Needed: the floor and side walls of a warm, moist chamber that stands over a drive and mains wiring, so spilled water must not get through. 600 a year.

Datum: top of the chamber floor, mid-width, at the front frame's flat rear face; y runs back, z up, in mm.

- Front frame closes the end at y 0.
- Back wall closes the end at y 300, held by M4 screws from behind at x -140, 0 and 140, z -11.
- Roof, 330 wide, fits between the sides. Its top is at z 207 as far back as y 64, then at z 266.
- Inner walls have outer faces at x ±155.5; air needs at least 8 beside them.
- Four 12 mm pillars pass through the floor on 1.5 mm orbits, centred at x ±77, y 88.25 and 268.25. Their moulded seals snap into 22 mm holes.
- 10 mm foam outside the walls must fit between cabinet sides at x ±179.
- 60 °C; wiped with 70% ethanol.

Water collects where floor and walls meet, so those two corners should be bends, not seams. Floor and both sides are therefore one strip of 1 mm 304 stainless, laser-cut and folded to a U, 330 mm wide inside and 300 mm long. That leaves 9.5 mm for air beside each inner wall, and 13 mm outside for the 10 mm foam.

The walls rise to z 266 but are cut down to z 207 over the front 64 mm, to follow the roof's step.

At the rear the floor turns down in an 18 mm flange, 300 mm wide. It gives the back wall a face to lap, outside the wet space, and holds clinch nuts for the three screws. Reliefs beside the flange let it bend freely. Spilled water would creep through them, down the lap and past the edges that merely butt against the back wall, so all of these need silicone sealant. The front edge needs an unbroken weld to the front frame.

The 22 mm holes are centred on the orbits, so a pillar keeps 5 - 0.75 = 4.25 mm from the metal all the way round.

The model, in build123d:

```python
"""Tank. The brief's datum lies at (0, -19, 120) here; the axes point the same way."""

from itertools import pairwise
from build123d import *

AFT = (0, 1, 0)
CUT = Mode.SUBTRACT
SIDES = (-1, 1)
CLINCH = {3: (4.2, 6.3, 1.5), 4: (5.4, 7.9, 2), 5: (6.4, 8.7, 2)}  # clinch nuts: shank, body, height


def seat(at, out):
    return Location(Plane(at, z_dir=out))


T = 1
FRONT = -20
LEDGE = 328
FLOOR = 120
BACK = 281
TANK_X = 165
ROOF_Y, ROOF_Z, LUG = 45, 386, 18  # the roof's step and its top; the rear flange's depth under the floor
THROW = 0.75
SLIDE_X = 77
SLIDE_Y = 48
PILLAR_AT = (22, 202)
PILLARS = [(s * SLIDE_X, SLIDE_Y + y) for s in SIDES for y in PILLAR_AT]
COLLAR_HOLE = 22
FLOOR_SCREWS, ROOF_SCREWS = ([seat((x, BACK + T, z), AFT) for x in (-140, 0, 140)] for z in (FLOOR - 11, ROOF_Z + 10))


def bent(along, points, t, start, end):
    """A folded strip from start to end along an axis. The points follow one face; the metal lies to their left."""
    plane = {"x": Plane.YZ.offset(start), "y": Plane.XZ.offset(-end), "z": Plane.XY.offset(start)}[along]
    face = [Vector(p) for p in points]
    left = [Vector(a.Y - b.Y, b.X - a.X).normalized() for a, b in pairwise(face)]
    other = [p + (m + n) * (t / (1 + m.dot(n))) for p, m, n in zip(face, left[:1] + left, left + left[-1:])]
    with BuildPart() as strip:
        with BuildSketch(plane) as section:
            Polygon(*face, *other[::-1], align=None)
            for p, q, (m, n) in zip(face[1:], other[1:], pairwise(left)):
                for corner, radius in zip((q, p) if m.cross(n).Z > 0 else (p, q), (t, 2 * t)):
                    fillet(section.vertices().sort_by_distance(corner)[0], radius)
        extrude(amount=end - start)
    return strip.part


def slab(xs, ys, zs):
    """A box between two values of x, of y and of z."""
    spans = (xs, ys, zs)
    return Solid.make_box(*(abs(b - a) for a, b in spans), Plane(tuple(min(s) for s in spans)))


def bores(seats, d, reach=6):
    """Holes that reach to both sides of each seat."""
    return [s * Solid.make_cylinder(d / 2, 2 * reach, Plane.XY.offset(-reach)) for s in seats]


x, low, front, flange = TANK_X + T, FLOOR - T, FRONT + T, TANK_X - 15
with BuildPart() as tank:
    add(bent("y", [(-x, ROOF_Z), (-x, low), (x, low), (x, ROOF_Z)], T, front, BACK))
    add(slab((-x, x), (front, ROOF_Y), (LEDGE - T, ROOF_Z)), mode=CUT)
    chamfer(tank.edges().filter_by(Axis.X).group_by(Axis.Y)[0].group_by(Axis.Z)[-1], T)  # clears the frame's bend
    add(slab((-flange - 1.5, flange + 1.5), (BACK - 3, BACK), (low, FLOOR)), mode=CUT)
    add(bent("x", [(BACK, low - LUG), (BACK, FLOOR), (BACK - 4, FLOOR)], T, -flange, flange))
    add(bores([Pos(px, py - THROW, FLOOR) for px, py in PILLARS], COLLAR_HOLE) + bores(FLOOR_SCREWS, CLINCH[4][0]), mode=CUT)

result = tank.part
```
